Behind a prosthetic knee, a link ties the knee head to a rocker through two 10 mm pins, 148.1 mm apart. From the upper pin as datum, each pin runs in a plain bush 12 mm outside and 10 mm long, inside a slot 10.4 mm wide whose floor at the lower end lies 10.3 mm from the pin; the neighbours beside the slots are rounded to at most 10.5 mm around the pins and swing by more than 75°, all between frame cheeks 46 mm apart. The link also carries a cover, 37 mm wide and 62 mm long, on two M4 screws 11 mm apart and 31 mm below the upper pin; it is pulled with 3.9 kN repeatedly and 5.0 kN once, and 40 are needed a year.

The cover wants a broad back and the slots want narrow ends, so the link is a 33 mm blade between two 9.6 mm necks, 8 mm thick. The shoulders start 17 mm below the upper pin and 21 mm above the lower one, clear of the neighbours as they swing.

A window 21 × 85 mm lightens the blade and leaves 6 mm on each side. The pull must then cross the 5.1 mm sill below the window. Taken as a beam fixed at both ends, it sees 3,900 × 21 / 8 = 10.2 N m on a modulus of 34.7 mm³, or about 295 MPa at each full pull and 380 MPa once. 7075 would tire at that; titanium grade 5 does not. An 8 mm radius where the lower neck meets the blade eases the corner.

The eyes are 9.5 mm in radius, which leaves 3.5 mm around each bush. The link is milled from solid, then tumbled to take off sharp edges.

CAD program (build123d, mm):

```python
"""Rear link. Hangs from its upper eye at the origin."""

import math
from build123d import *

LEAD_IN = 0.3
LINK_PIN_D = 10
BUSH_WALL = 1
LINK_BUSH_D = LINK_PIN_D + 2 * BUSH_WALL
WINDOW_RADIUS = 2.6                                             # cutter's corner
LINK_TOP, LINK_BOTTOM = (24.5, 196), (31, 48)
LINK_EYE_R, LINK_EYE_WIDTH, LINK_EYE_BLEND, LINK_WIDTH, LINK_THICKNESS = 9.5, 9.6, 4.5, 33, 8
LINK_SHOULDERS, LINK_NECK_RADII = (17, 21), (4.5, 8)
LINK_WINDOW, LINK_WINDOW_WIDTH = (37, 122), 21
COVER_SCREW = 4
COVER_SCREW_Z = 31
COVER_SCREW_PITCH = 11


def rounded(corners):
    """A face with straight sides through corners (x, y, radius)."""
    face = Face(Wire.make_polygon([c[:2] for c in corners]))
    for x, y, radius in corners:
        if radius:
            face = face.fillet_2d(radius, [face.vertices().sort_by_distance((x, y, 0))[0]])
    return face if face.normal_at().Z > 0 else -face


def flank(point, y):
    """The plane that looks outward from a side face, at the point (x, z)."""
    return Plane((point[0], y, point[1]), x_dir=(1, 0, 0), z_dir=(0, math.copysign(1, y), 0))


def cross_bore(point, d, width):
    """A through bore along y with a lead-in at each mouth."""
    with Locations(flank(point, -width / 2), flank(point, width / 2)):
        CounterSinkHole(d / 2, d / 2 + LEAD_IN, width, 90)


LINK_LENGTH = math.dist(LINK_TOP, LINK_BOTTOM)
LINK_EYES = [(0, 0), (0, -LINK_LENGTH)]
COVER_HOLES = [(side * COVER_SCREW_PITCH / 2, -COVER_SCREW_Z) for side in (-1, 1)]


def link_outline():
    """Seen from behind: a wide blade between two narrow necks."""
    neck, wide, top, bottom = LINK_EYE_WIDTH / 2, LINK_WIDTH / 2, -LINK_SHOULDERS[0], LINK_SHOULDERS[1] - LINK_LENGTH
    half = [(neck, LINK_EYE_R + 1, 0), (neck, top, LINK_NECK_RADII[0]), (wide, top, 1.5), (wide, bottom, 1.5), (neck, bottom, LINK_NECK_RADII[1]),
            (neck, -LINK_LENGTH - LINK_EYE_R - 1, 0)]
    return rounded(half + [(-y, z, r) for y, z, r in half[::-1]])


def link_side():
    with BuildSketch() as side:
        Rectangle(LINK_THICKNESS, LINK_LENGTH, align=(Align.CENTER, Align.MAX))
        with Locations(LINK_EYES):
            Circle(LINK_EYE_R)
        fillet([v for v in side.vertices() if abs(abs(v.X) - LINK_THICKNESS / 2) < 0.01], LINK_EYE_BLEND)
    return side.face()


with BuildPart() as link:
    with BuildSketch(Plane.XZ):
        add(link_side())
    extrude(amount=LINK_WIDTH, both=True)
    with BuildSketch(Plane.YZ):
        add(link_outline())
        with Locations((0, -sum(LINK_WINDOW) / 2)):
            RectangleRounded(LINK_WINDOW_WIDTH, LINK_WINDOW[1] - LINK_WINDOW[0], WINDOW_RADIUS, mode=Mode.SUBTRACT)
        with Locations(COVER_HOLES):
            Circle(COVER_SCREW / 2, mode=Mode.SUBTRACT)
    extrude(amount=LINK_EYE_R + 1, both=True, mode=Mode.INTERSECT)
    for eye in LINK_EYES:
        cross_bore(eye, LINK_BUSH_D, LINK_EYE_WIDTH)

result = link.part
```
